- A glass lifter's hub tilts on two shoulder bolts, one on each side. This part holds the outer end of one bolt.
- It stands on a steel disc of 300 mm diameter. The bolt's axis lies 34 mm in front of the disc's face and 80 mm above its centre.
- The bolt has a 20 mm ground shoulder. Measured from the disc's middle plane, the neighbouring bush flange ends at 74.5 mm and the bolt's head starts at 85.4 mm.
- At that distance from the middle, the disc reaches 44 mm above the bolt's axis and about 200 mm below it.
- Loads with a 600 kg pane: upright, 5.6 kN toward the disc and 1.7 kN along it. Flat, 1.7 kN away from the disc and 3 kN along it. Twice that in the test.
- 400 a year, used outdoors.

The gap between bush flange and bolt head is just under 11 mm, so the lug has to be a plate on edge. I take 9.53 mm S355, which leaves room for play on both sides. Laser cutting gives the outline and needs no tool.

The bolt presses with about 5,900 / (20 × 9.53) = 31 MPa, which is modest. The hole is reamed in line with the other lugs after welding, because welding heat would pull separately finished holes out of line. The laser therefore cuts it at 18 mm, as the model shows it: a blank cut at the finished 20 mm would leave no steel to drill out and ream.

The load along the disc acts 34 mm above the weld and tries to tip the lug. The load square to the disc does so too, because the bolt sits 37 mm above the middle of the foot. A foot 150 mm long answers that: upright, 1.7 kN × 34 mm + 5.6 kN × 37 mm = 265 N m, which with 4 mm fillets on both sides gives only about 12.5 MPa of bending in the weld, or 19 MPa with the direct pressure. The test doubles that to 38 MPa, which is still modest. The foot runs 38 mm above the axis, inside the disc's edge, and 112 mm below it, tapering to 10 mm high. Around the reamed hole 20 mm of steel remain toward the front.

The model, in CadQuery:

```python
"""Outer lug, drawn about the bolt's axis: x points away from the disc, whose face lies at x = -34, y points up, and z runs through the thickness."""

import cadquery as cq

LUG = 9.53
TILT_RISE = 34
TILT_PIN_D = 20
REAMING = 2  # left in the laser-cut hole, to be drilled out and reamed after welding

# (x, y) or (x, y, radius)
corners = [(-TILT_RISE, -112), (10 - TILT_RISE, -112, 4), (30, -20, 30), (30, 28, 28), (-TILT_RISE, 38)]

plate = cq.Workplane("XY").polyline([c[:2] for c in corners]).close().extrude(LUG)
for x, y, radius in (c for c in corners if len(c) > 2):
    corner = cq.selectors.NearestToPointSelector((x, y, LUG / 2))
    plate = plate.edges("|Z").edges(corner).fillet(radius)

result = plate.faces(">Z").workplane(origin=(0, 0, 0)).hole(TILT_PIN_D - REAMING)
```
